Owners set a mower's cutting height with this dial, through 288° and against up to 0.9 N m. It sits on an upright 16 mm stem, whose top is the datum. The stem tapers to 15.6 mm at 8 mm below the datum, and to 15.5 at 1 mm below. Two flats, 12 mm apart, reach 8 mm down. A slot in the stem, 8.8 × 6.4 mm, narrows 9 mm down to 7 × 6, and at 14 it opens into a cross window that ends at 18.7. The cover around it has a round recess, 79 mm wide, with its floor 4 mm below the datum, and in the floor a 30 mm hole round the stem. Nine ticks round the recess, 36° apart, show the cutting height in steps of 5 mm. The dial is pushed on last, from above, must stay on when the mower is carried, and must pull off for service. It lives in sun and rain. 20,000 a year are needed.

Hand torque sets the grip. With fingers 25 mm from the middle, 0.9 N m takes 18 N on each side, so I want a long bar rather than a knurled rim. The bar is about 71 mm long where it meets the disc and 41 at the top, on a disc of 76 mm that turns 1.2 mm above the recess's floor.

On a plain bar nothing would show which end is the pointer. At eight of the nine settings both ends meet a tick, and the two readings are 25 mm of cutting height apart. So the top of the bar has a groove toward one end, 12 mm long, 1.5 wide and 0.5 deep, with 1.5 mm of skin left under it. The dial also goes on half a turn round, so it must be pushed on with the stem at its lowest stop and the groove toward the lowest tick.

A socket with two flats takes the torque. Two prongs go down the slot, and their barbs catch under its edge in the window by 0.5 mm a side. They should let go at a pull of about 30 N. No screw is needed, so there is no hole on top for water.

ASA is springy enough for the prongs and stands the sun. The skin is 2 mm thick, and the dial is hollow from below. The barbs need two slides in the mould.

CAD program (CadQuery, mm):

```python
"""Height dial. z = 0 is the ground under the mower; the stem's top, the datum, is at z = 252."""

import math
import cadquery as cq

TRIM = 2  # wall of the dial
DIAL_D = 76
DIAL_FLOOR = 248
DIAL_TOP = 267
DIAL_HEM, DIAL_SOCKET = DIAL_FLOOR + 1.2, (244, 252, 12)  # socket on the stem: from, to, across its flats
STEM_D = 16
STEM_WINDOW = (233.3, 238, 4.3)


def lean(length, draft):
    return abs(length) * math.tan(math.radians(draft))


def drafted(length, width, z0, z1, draft=1, x=0):
    """A block of length by width at z0 that narrows toward z1; a negative draft widens it."""
    by = lean(z1 - z0, draft)
    return (
        cq.Workplane("XY", origin=(x, 0, z0))
        .rect(length, width)
        .workplane(offset=z1 - z0)
        .rect(length - 2 * by, width - 2 * by)
        .loft(ruled=True)
    )


def pin(d, z0, z1, draft=0.6):
    """A round pin or hole of diameter d at z0 that narrows toward z1; a negative draft widens it."""
    return cq.Workplane(obj=cq.Solid.makeCone(d / 2, d / 2 - lean(z1 - z0, draft), z1 - z0, cq.Vector(0, 0, z0)))


def dial_form(depth):
    """The grip lies along x."""
    r, hem = DIAL_D / 2, DIAL_HEM
    rim = 252 - 0.8 * depth
    disc = (
        cq.Workplane("XZ")
        .polyline([(0, hem - depth), (r - depth, hem - depth), (r - 0.2 - depth, rim), (20, 255 - depth), (0, 256 - depth)])
        .close()
        .revolve(360, (0, 0, 0), (0, 1, 0))
    )
    shoulder = DIAL_TOP - 0.8 - 0.9 * depth
    levels = (
        (250 - 2 * depth, 37, 10),
        (DIAL_TOP - 8 - 0.5 * depth, 31.5, 9),
        (DIAL_TOP - 3 - 0.6 * depth, 26.5, 8),
        (shoulder, 23.5, 7),
        (DIAL_TOP - depth, 20.5, 5.5),
    )
    sections = []
    for z, a, b in levels:
        by = depth * (1 if b > 7 else 0.5)
        section = cq.Sketch().rect(2 * (a - by), 2 * (b - by)).vertices().fillet(b - 1 - by)
        sections.append(section.moved(cq.Location((0, 0, z))))
    grip = cq.Workplane("XY").placeSketch(*sections).loft(ruled=True)
    dial = disc.union(grip)

    if depth == TRIM:
        # the disc's rim, and the grip's shoulder along its sides and corners
        dial = (
            dial.edges()
            .filter(
                lambda e: abs(e.Center().z - rim) < 0.01
                or (abs(e.Center().z - shoulder) < 0.01 and e.Length() > 3)
            )
            .fillet(TRIM / 2)
        )

    # the inside corner where the grip stands on the disc
    return (
        dial.faces("%CONE")
        .edges()
        .filter(lambda e: e.geomType() not in ("CIRCLE", "LINE") and e.Length() < 100)
        .fillet(TRIM / 2 + depth)
    )


def make_height_dial():
    foot, top, flats = DIAL_SOCKET
    outer = pin(STEM_D + 4.3, foot, DIAL_TOP, -0.55).intersect(drafted(24, flats + 4.6, foot, DIAL_TOP, -0.55))
    inner = pin(STEM_D - 0.2, foot - 1, DIAL_TOP).intersect(drafted(24.14, flats + 0.14, foot - 1, DIAL_TOP, 0.55))
    room = dial_form(TRIM / 2).union(
        cq.Workplane("XY", origin=(0, 0, foot - 1)).circle(15).extrude(DIAL_HEM - foot + 1)
    )

    dial = dial_form(0).cut(dial_form(TRIM))
    dial = dial.union(outer.cut(inner).intersect(room))  # the socket turns the stem
    dial = dial.union(drafted(8, 5.8, foot, DIAL_TOP - 1, -0.55))
    dial = dial.union(drafted(17, 1.6, top + 1, DIAL_TOP - 1, -0.55))
    for side in (1, -1):  # two prongs hold it on, and let go at a pull of about 30 N
        prong = [(1.6, foot + 1), (1.6, 234), (3.1, 234), (4, 237), (4, 237.65), (3.4, STEM_WINDOW[1]), (3.4, foot + 1)]
        dial = dial.union(
            cq.Workplane("XZ").polyline([(side * x, z) for x, z in prong]).close().extrude(2.9, both=True)
        )
    dial = dial.cut(drafted(3.8, 8, 233, DIAL_TOP - 2.3, 0.55))
    dial = dial.cut(drafted(12, 1.5, DIAL_TOP - 0.5, DIAL_TOP + 1, -3, x=13))  # groove that marks the pointer's end
    return dial


result = make_height_dial()
```
